Upper part of a door's white landing face. x runs from the locks' centre line toward the hinges, y up from the leaf's middle, depths back from the face.

- The leaf spans x −80 to 780 and ends at y 1,000. Its steel skin lies at depth 16.
- The lower board's front half ends at y 98, its rear half at y 86; the joint must vanish under enamel.
- A hinge plate on the skin, 4 mm thick and 62 mm high at y 857.5, reaches 50 mm in from the hinge edge; leave room for its weld.
- Keyhole cover, 46 x 62 mm and 15 mm high, at (0, 286), standing about 7 mm proud in a stepped dish. Key 24 mm wide; M4 screws 22 mm above and below.
- Wave bands, up to 2 mm deep, centred at y 135, 405 and 675, alternately mirrored.
- Indoor landing. The router takes 1,250 mm. 2,000 a year.

I rout it from 16 mm MDF, which takes fine relief and enamel. At 914 mm tall with its lap, it fits the router.

The lap is a tongue on the rear half, 12 mm long, that goes behind the lower board. The visible joint at y 98 is also the lower edge of the first wave band, where a line is least noticed once filled.

One 10 mm radius ball cutter makes waves and dish. Each band has nine grooves at 7.5 mm pitch. The outermost run 30 mm from the middle and are up to 12 mm wide, so a band of 74 mm holds them.

The dish steps down to 4 mm and then 8 mm. Its floor, 52 x 63 mm, takes the cover, and leaves 8 mm of board. Through it go a 28 mm key hole and two 5 mm screw holes.

Behind, a 4.5 mm deep pocket clears the hinge plate, with 5 mm round it for the weld. The outer edges have a 5 mm bevel.

The part in CadQuery (millimetres):

```python
"""Outer upper panel."""

import cadquery as cq

LEAF_W = 860
LEAF_H = 2000
MDF = 16
PLATE = 4
BEVEL, RECESS, TERRACE, BALL_R = 5, 8, 4, 10
BANDS, BAND_PITCH, BAND_H, ROW_PITCH = 6, 270, 74, 7.5
BAND_HS = [(k - (BANDS - 1) / 2) * BAND_PITCH for k in range(BANDS)]
SEAM, LAP = BAND_HS[3] - BAND_H / 2, 12  # to suit the router each face is two boards, half-lapped at a band's edge, then filled and enamelled as one
CREST = 0.6  # a groove's depth where two waves meet
WAVES = [  # one row a groove: its greatest depth, and where its waves meet, from the lock edge
    (1.8, (-60, 215, 475, 570, 920)),
    (1.7, (-40, 130, 265, 365, 480, 690, 785, 900)),
    (1.5, (-60, 70, 195, 335, 425, 545, 665, 770, 900)),
    (2.0, (-60, 45, 175, 315, 450, 575, 700, 810, 920)),
    (1.5, (-30, 110, 240, 390, 510, 640, 755, 890)),
    (1.9, (-60, 55, 190, 330, 460, 585, 720, 880)),
    (1.6, (-40, 135, 255, 405, 530, 655, 780, 910)),
    (1.4, (-50, 65, 205, 310, 470, 565, 705, 815, 920)),
    (2.0, (-30, 120, 255, 395, 520, 645, 770, 890)),
]
HINGE_HS = (-820, 820)
BARREL_L = 65
COLLAR = 10
WING_L = 62
WING_UP = (COLLAR + BARREL_L) / 2
WING_REACH, WING_ROOM, WING_CORNER = 50, 5, 7  # the leaf's wing lies on the skin, in a pocket of the panel with room for its weld
BACKSET = 80
KEY_H, KEY_SCREW = 286, 22
RECESSES = [  # floors: height, width, length, depth
    (KEY_H, 76, 88, TERRACE), (KEY_H, 52, 63, RECESS)]
KEY_SCREWS = [(0, -KEY_SCREW), (0, KEY_SCREW)]
HOLES = [(0, KEY_H, 28), *((x, KEY_H + y, 5) for x, y in KEY_SCREWS)]  # across, height, diameter


def block(x0, x1, y0, y1, z0, z1):
    return cq.Workplane("XY", origin=(x0, y0, z0)).box(x1 - x0, y1 - y0, z1 - z0, centered=False)


def wave_path(deep, meets):
    """Where the ball cutter's tip runs in one groove: (x, z), four ramps to a wave."""
    return [(a + (b - a) * t, -CREST - (deep - CREST) * 4 * t * (1 - t)) for a, b in zip(meets, meets[1:]) for t in (0, 0.25, 0.5, 0.75)] + [(meets[-1], -CREST)]


ROWS = [(k - (len(WAVES) - 1) / 2) * ROW_PITCH for k in range(len(WAVES))]


def groove(y, row):
    points = [(x, z + BALL_R) for x, z in wave_path(*row)]
    path = cq.Workplane("XZ", origin=(0, y, 0)).polyline(points)
    (x0, z0), (x1, z1) = points[:2]
    start = cq.Plane(origin=(x0, y, z0), xDir=(0, 1, 0), normal=(x1 - x0, 0, z1 - z0))
    return cq.Workplane(start).circle(BALL_R).sweep(path, transition="right")


def wave_band():
    grooves = [groove(y, row) for y, row in zip(ROWS, WAVES)]
    ridges = block(-10, LEAF_W + 10, -BAND_H, BAND_H, -4, 0)
    for cutter in grooves[::2] + grooves[1::2]:
        ridges = ridges.cut(cutter)
    return block(-5, LEAF_W + 5, -BAND_H / 2, BAND_H / 2, -3, 1).cut(ridges)


def dish(w, h):
    """A floor w by h, with the ball cutter's cove round it."""
    return (
        cq.Workplane("XY")
        .slot2D(h + 2 * BALL_R, w + 2 * BALL_R, 90)
        .extrude(2 * BALL_R)
        .faces("<Z")
        .edges()
        .fillet(BALL_R)
    )


board = (
    block(-BACKSET, LEAF_W - BACKSET, SEAM, LEAF_H / 2, -MDF, 0)
    .faces(">Z")
    .edges("not <Y")
    .chamfer(BEVEL)
    .union(block(-BACKSET, LEAF_W - BACKSET, SEAM - LAP, SEAM, -MDF, -MDF / 2))
)

wing_pocket = (
    cq.Workplane("XY", origin=(LEAF_W - BACKSET, HINGE_HS[1] + WING_UP, -MDF))
    .rect(2 * (WING_REACH + WING_ROOM), WING_L + 2 * WING_ROOM)
    .extrude(PLATE + 0.5)
    .edges("|Z")
    .fillet(WING_CORNER)
)
board = board.cut(wing_pocket)

for h, w, length, deep in RECESSES:
    board = board.cut(dish(w, length).translate((0, h, -deep)))

for x, h, d in HOLES:
    board = board.cut(cq.Workplane("XY").center(x, h).circle(d / 2).extrude(-MDF))

band = wave_band()
bands = band, band.mirror("XZ")
for k, h in enumerate(BAND_HS):
    if h > SEAM:
        board = board.cut(bands[k % 2].translate((-BACKSET, h, 0)))

result = board
```
